This piece shuts the rear of the hydraulic actuator that rolls a robot's tool, and joins that actuator to the hand. From the roll axis and the barrel's rear face: the barrel is 115 outside and 76 in the bore, with six M8 threads on a 97 circle, the first 30° from the top, and on the same circle two 6 mm dowels, 120° to each side of the top and 7 proud; the stop that parts its chambers has two more, 30.5 up and 6.5 to each side, 6 proud; its shaft has a hub of 44 and a 30 journal in a tapered roller bearing of 55 × 17, seated 11 behind, then an 8 wide encoder. The hand's manifold lies 45 behind, 124 wide and 152 high, with M8 screw holes 50 to each side at 48 and 66 above and below, 8 mm dowels, measured left and up, at (38, 57) and (−38, −57), and oil ports 31.5 up and 15 to each side. Oil at 210 bar pushes it off with 103 kN; a cover and tool lines fix to its edges and front, the cover by two M4 screws from above, 38 to each side and 13 ahead of the manifold; twenty a year.

A separate cap and hand plate would need a joint between them that carries oil and the tool's loads. I make them one: a 26 thick plate the size of the manifold, with a boss of 115 that reaches 19 forward to the barrel. It is milled from 7075, and the boss's face is lapped, so it shuts the chambers metal to metal.

Six M8 screws from behind hold 30 kN each, 180 in all against 103. The eight screws to the hand go in from the front, sunk 11 deep; the innermost lie 69 from the axis and so clear the boss.

The rear bore takes bearing and encoder. Ahead of the bearing lie a groove for a rotary seal and, in the lapped face, a ring groove for a seal on the hub's side. Two 4 mm holes bring oil straight through to the chambers. A slot at the top lets the encoder's lead out, two M4 threads there take the cover, and five M5 in front the tool lines.

The part in CadQuery (millimetres):

```python
"""Roll plate. The roll actuator's rear cap, which is also the hand's front plate; x is the hand's up, y its left, and z runs back from the barrel's middle, so that the barrel's rear face is at z = 15."""

import math
import cadquery as cq

BOTH = (1, -1)
PITCH = {4: 0.7, 5: 0.8}  # ISO 261
CORE = {4: 3.3, 5: 4.2}
CLEAR = {8: 9}  # ISO 273
SINK = {8: 14}
LEAD_IN = 0.5
SLIP = 0.04
CUP_GRIP = 0.05  # what a seat is under its bearing's cup
DOWEL = (8, 18)
SMALL_DOWEL = (6, 14)
VALVE_PORT = 4
RING_W = 8
O_GROOVE = (2.7, 1.55)
SLIPPER = 2
END_PLAY = 0.2
JOURNAL_PLAY = 0.25
FACE_GROOVE = SLIPPER - END_PLAY / 2 + O_GROOVE[1]  # depth of the closed groove in a cap for the shoulder seal and the O-ring behind it
JOURNAL_SEAL, JOURNAL_SEAL_WALL = (5, 2.4), 2.8  # a rotary seal's closed groove: over the journal, width; metal between it and the bearing's room
VALVE_ROLL = 15

# The roll actuator
OUTSIDE = 115
CAP = 36
HUB = 44
HALF = 30 / 2
JOURNAL = 30
ROOT = 2  # radius between journal and hub, where the oil's side load bends the shaft
BEARING = ("32006 X", 55, 17)  # name, outside, width
ABUTMENT = (35, 48, 3)  # what its cage needs: the largest shoulder on the cone, the least bore of the cup's shoulder, and the free depth behind the cup
TIE = (8, 97, 27)  # thread, circle, grip
TIES = (6, 30)  # their number, and the angle of the first
PIN_ANGLE = 120  # of the dowels between barrel and cap, on each side
STOP = (30.5, 6.5, 6)  # x and y of the stop's dowels, their length in the cap
SEAT = HALF + CAP - RING_W - BEARING[2]
SEAL_Z = SEAT - ABUTMENT[2] - JOURNAL_SEAL_WALL - JOURNAL_SEAL[1]

HAND_PLATE = (124, 152)
HAND_MANIFOLD_X = 88
ROLL_PLATE_X = 114
ROLL_BOSS = 19
ROLL_X, ROLL_PORT_X, ROLL_DOWELS, ROLL_SEAMS = ROLL_PLATE_X + ROLL_BOSS + HALF, 31.5, [(38 * s, 57 * s) for s in BOTH], (26, 2.5, 0.5)
ROLL_BACK = ROLL_X - HAND_MANIFOLD_X
ROLL_PLATE_HOLES = [(57 * sy, 33 * sz) for sy in BOTH for sz in BOTH] + [(0, -67)]  # tapped, in its front, for a tool's lines
BRIDGE_SCREWS = [(101, 38 * s) for s in BOTH]
WRIST_MOUNT = (8, 50, (48, 66))  # thread, y, z


def polar(radius, angle):
    return radius * math.cos(math.radians(angle)), radius * math.sin(math.radians(angle))


def facing_front(z):
    """A workplane that looks out of the plate's front side."""
    return cq.Workplane(cq.Plane(origin=(0, 0, z), xDir=(1, 0, 0), normal=(0, 0, -1)))


def tap(part, face, points, d, depth):
    """Blind tapped holes, drilled three pitches deeper than the thread."""
    return part.copyWorkplane(face).pushPoints(points).cboreHole(CORE[d], d, depth, depth + 3 * PITCH[d])


def dowel_hole(part, face, points, d, depth):
    """Reamed a little deeper than the dowel goes in, and drilled deeper still. The dowel is pressed into the other piece, and slides in this one."""
    part = part.copyWorkplane(face).pushPoints(points).hole(d - 0.4, depth + 2.5)
    bore = d + SLIP
    return part.copyWorkplane(face).pushPoints(points).cskHole(bore, bore + 2 * LEAD_IN, 90, depth + 0.5)


width, height = HAND_PLATE
front = HALF + ROLL_BOSS
thickness = ROLL_BACK - front
back_face = cq.Workplane("XY", origin=(0, 0, ROLL_BACK))
front_face = facing_front(front)
barrel_face = facing_front(HALF)

plate = (
    cq.Workplane("XY", origin=(0, 0, front))
    .box(height, width, thickness, centered=(True, True, False))
    .edges("|Z")
    .chamfer(3)
)
plate = plate.union(cq.Workplane("XY", origin=(0, 0, HALF)).circle(OUTSIDE / 2).extrude(ROLL_BOSS))

# The room for the journal, its seal and its bearing.
# Its mouth is rounded like the journal's root, so that the play is kept all round.
r = (JOURNAL + JOURNAL_PLAY) / 2
seal_r = (JOURNAL + JOURNAL_SEAL[0]) / 2
cup_r = (BEARING[1] - CUP_GRIP) / 2
bend = ROOT * (1 - math.sqrt(0.5))
room = (
    cq.Workplane("XZ")
    .moveTo(0, HALF)
    .lineTo(r + ROOT, HALF)
    .threePointArc((r + bend, HALF + bend), (r, HALF + ROOT))
    .lineTo(r, SEAL_Z)
    .lineTo(seal_r, SEAL_Z)
    .lineTo(seal_r, SEAL_Z + JOURNAL_SEAL[1])
    .lineTo(r, SEAL_Z + JOURNAL_SEAL[1])
    .lineTo(r, SEAT - ABUTMENT[2])
    .lineTo(ABUTMENT[1] / 2, SEAT - ABUTMENT[2])
    .lineTo(ABUTMENT[1] / 2, SEAT)
    .lineTo(cup_r, SEAT)
    .lineTo(cup_r, ROLL_BACK - LEAD_IN)
    .lineTo(cup_r + LEAD_IN, ROLL_BACK)
    .lineTo(0, ROLL_BACK)
    .close()
    .revolve(360, (0, 0), (0, 1))
)
face_groove = (
    cq.Workplane("XY", origin=(0, 0, HALF))
    .circle(HUB / 2)
    .circle(HUB / 2 - O_GROOVE[0])
    .extrude(FACE_GROOVE)
)
plate = plate.cut(room).cut(face_groove)

# The barrel's dowels centre the cap, and the stop's dowels hold the stop between the two caps.
plate = dowel_hole(plate, barrel_face, [(STOP[0], STOP[1] * s) for s in BOTH], SMALL_DOWEL[0], STOP[2])
plate = dowel_hole(plate, barrel_face, [polar(TIE[1] / 2, PIN_ANGLE * s) for s in BOTH], SMALL_DOWEL[0], SMALL_DOWEL[1] / 2)

count, first = TIES
tie_points = [polar(TIE[1] / 2, first + (360 - 2 * first) * k / (count - 1)) for k in range(count)]
plate = (
    plate.copyWorkplane(back_face)
    .pushPoints(tie_points)
    .cboreHole(CLEAR[TIE[0]], SINK[TIE[0]], ROLL_BACK - HALF - TIE[2])
)

plate = plate.copyWorkplane(back_face).pushPoints([(ROLL_PORT_X, VALVE_ROLL * s) for s in BOTH]).hole(VALVE_PORT)
plate = dowel_hole(plate, back_face, [(z, y) for y, z in ROLL_DOWELS], DOWEL[0], DOWEL[1] / 2)

# two shallow lines on each side edge
seams = (
    cq.Workplane("XY", origin=(0, 0, front))
    .rarray(2 * ROLL_SEAMS[0], width, 2, 2)
    .rect(ROLL_SEAMS[1], 2 * ROLL_SEAMS[2])
    .extrude(thickness)
)
plate = plate.cut(seams)

screw, mount_y, mount_z = WRIST_MOUNT
mount_points = [(z * sz, mount_y * sy) for sy in BOTH for sz in BOTH for z in mount_z]
plate = plate.copyWorkplane(front_face).pushPoints(mount_points).cboreHole(CLEAR[screw], SINK[screw], 11)

# way for the encoder's lead
lead_way = cq.Workplane("XY", origin=(0, 0, ROLL_BACK - 8)).box(height / 2, 7, 8, centered=(False, True, False))
plate = plate.cut(lead_way)

bridge_face = cq.Workplane("YZ", origin=(height / 2, 0, 0))
plate = tap(plate, bridge_face, [(y, ROLL_X - x) for x, y in BRIDGE_SCREWS], 4, 10)
plate = tap(plate, front_face, [(z, y) for y, z in ROLL_PLATE_HOLES], 5, 10)

result = plate
```
